Three knuckles on each door of an outdoor charging column join the door to its hinge pins, in places that rain can reach; a column has nine, so we need 9,000 a year. The pin, 6 mm across, 40 long and grooved at mid-length, must turn with the door through 105 degrees, in two fixed lugs that stand 20.5 apart with a web 9 from the pin's axis. The knuckle sits in the corner between the door's 304 skin and its folded rim, with the axis 6 from the rim's inner face and, on side doors, also 6 from the skin; the front door's skin isn't square to the rim but slopes away from the knuckle at 20 degrees; the corner's inside radius is 1.5 on side doors and 2 on the front door, which is reckoned at 45 kg with its centre 350 from the hinge line and its outer hinges 1,360 apart.

The pin has to be tight in the knuckle and free in the lugs, so I ream the bore to 6 and let the pin's grooves grip there. A 12 mm square bar puts the axis 6 from its flats. On side doors two of them lie against the sheet for welding, one on the rim and one on the skin; on the front door only the one on the rim does, and the weld goes there. I saw it from 304, which welds to the door and stands the rain.

The corners are rounded to 2.5, more than the door's bends of 1.5 and 2, so the flats can seat. The same radius lets the corners sweep only 7.5 from the axis, inside the web at 9. A length of 20 leaves 0.5 of play between the lugs.

Strength doesn't set the size. The door's weight pulls an outer hinge sideways with 45 x 9.81 x 350 / 1,360 = 114 N, and the two 3 mm walls beside the bore give 2 x 3 x 20 = 120 mm²: about 1 N/mm².

The part in build123d (millimetres):

```python
"""Hinge eye."""

from build123d import *

EYE = 12
EYE_R = 2.5
EYE_HIGH = 20
PIN_D = 6


def level(z):
    """Sketch in x and y, extrude upward."""
    return Plane.XY.offset(z)


def panel(wide, high, radius=0):
    with BuildSketch() as sketch:
        RectangleRounded(wide, high, radius) if radius else Rectangle(wide, high)
    return sketch.sketch


def prism(plane, sketch, depth, mode=Mode.ADD, taper=0):
    extrude(plane * sketch, abs(depth), dir=plane.z_dir * (1 if depth > 0 else -1), taper=taper, mode=mode)


with BuildPart() as eye:
    prism(level(0), panel(EYE, EYE, EYE_R), EYE_HIGH)
    Hole(PIN_D / 2)

result = eye.part
```
